Design the screwed end of a hydraulic cylinder, through which the rod slides. It guides the rod, keeps oil in and grit out. Depths are from the barrel's mouth.

- Barrel: 62 mm outside; thread M54 × 1.5 for 22 mm; smooth 50 mm bore from 31 mm inward.
- Rod: 30 mm, hard chromed.
- Oil hole in the barrel wall: 7 mm, centred at 50 mm. It must never be blocked.
- Piston: stops at 52 mm, if it ever comes so far. Its first guide ring is 6 mm behind its face and must not reach the oil hole.
- Pressure 250 bar; 49 kN if the piston pushes on this piece.

It works in mud. A dealer must be able to unscrew it to change seals. 240 a year.

The rod can run straight on ductile iron, so no separate guide bush is needed. The gland is turned from continuously cast bar, with a 30.1 mm bore.

A 62 mm flange seats on the barrel's mouth. Behind it come about ten turns of thread. With half the thread's length in shear, 49 kN gives roughly 40 MPa.

A 49.9 mm body reaches into the smooth bore. Its groove, 34 mm deep in the barrel, holds an O-ring and a back-up ring clear of the thread. Inside, one groove takes a U-cup for pressure. A second, near the outer face, takes a wiper against mud.

The inner end must stop the piston beside the oil hole without closing it. Its last 8 mm are therefore only 40 mm in diameter, which leaves a 5 mm wide ring for oil. The end stands at 52 mm, so the guide ring stays over 4 mm from the hole.

Two 5 mm holes in the flange take a pin spanner.

The part in FreeCAD (millimetres):

```python
"""Gland. From its outer face inward. Its nose keeps the piston's rings off the rod-end oil way when the cylinder is tested by itself."""

import FreeCAD as App
import Part
from FreeCAD import Vector

EDGE = 1  # lead-in chamfers
BARREL_D = 62
BORE = 50
STROKE = 203
SPARE_STROKE = 5  # left between piston and gland at the end of the working stroke
BARREL_END = 365
CAP_RIM = 67
GLAND_THREAD = 54
GLAND_THREAD_L = 20
RELIEF_L = 4
GLAND_RELIEF_D = 51.8
GLAND_FLANGE, GLAND_BODY, GLAND_NOSE_D, GLAND_BORE, SLIDE = 10, 44, 40, 30.1, 0.1
SPANNER_D, SPANNER_DEPTH, SPANNER_PCD = 5, 6, 50
CUP_D, CUP_L, CUP_AT = 38, 6.3, 14  # groove of the ISO 5597 section
WIPER_D = 38
WIPER_L = 5
WIPER_AT = 2
WIPER_MOUTH = 35.5
GLAND_GROOVE_D = 45.2
GLAND_GROOVE_L = 5.5
GLAND_GROOVE_AT = 44
PISTON_L = 38
GLAND_FACE = BARREL_END + GLAND_FLANGE
GLAND_L = GLAND_FACE - (CAP_RIM + PISTON_L + STROKE + SPARE_STROKE)


def half_section(*corners):
    """The half section of a round piece, from corners (diameter, z)."""
    points = [Vector(d / 2, 0, z) for d, z in corners]
    return Part.Face(Part.makePolygon(points + points[:1]))


def disc(diameter, start, length):
    return Part.makeCylinder(diameter / 2, length, Vector(0, 0, start))


def end_edges(part):
    return [e for e in part.Edges if min(abs(e.CenterOfMass.z), abs(e.CenterOfMass.z - GLAND_L)) < 1e-4]


relief_end, thread_end, body_end = GLAND_FLANGE + RELIEF_L, GLAND_FLANGE + GLAND_THREAD_L, GLAND_FLANGE + GLAND_BODY
profile = half_section((GLAND_BORE, WIPER_AT), (WIPER_MOUTH, WIPER_AT), (WIPER_MOUTH, 0), (BARREL_D, 0),
                       (BARREL_D, GLAND_FLANGE), (GLAND_RELIEF_D, GLAND_FLANGE), (GLAND_RELIEF_D, relief_end),
                       (GLAND_THREAD, relief_end), (GLAND_THREAD, thread_end - EDGE), (GLAND_THREAD - 2 * EDGE, thread_end), (BORE - SLIDE, thread_end),
                       (BORE - SLIDE, body_end - EDGE), (BORE - SLIDE - 2 * EDGE, body_end), (GLAND_NOSE_D, body_end), (GLAND_NOSE_D, GLAND_L), (GLAND_BORE, GLAND_L))
part = profile.revolve(Vector(0, 0, 0), Vector(0, 0, 1), 360)
part = part.makeChamfer(EDGE / 2, end_edges(part))

groove = disc(BORE, GLAND_GROOVE_AT, GLAND_GROOVE_L).cut(disc(GLAND_GROOVE_D, GLAND_GROOVE_AT, GLAND_GROOVE_L))
part = part.cut(groove)
part = part.cut(disc(CUP_D, CUP_AT, CUP_L))
part = part.cut(disc(WIPER_D, WIPER_AT, WIPER_L))
for x in (-SPANNER_PCD / 2, SPANNER_PCD / 2):
    part = part.cut(Part.makeCylinder(SPANNER_D / 2, SPANNER_DEPTH, Vector(x, 0, 0)))

result = part
Part.show(result)
```
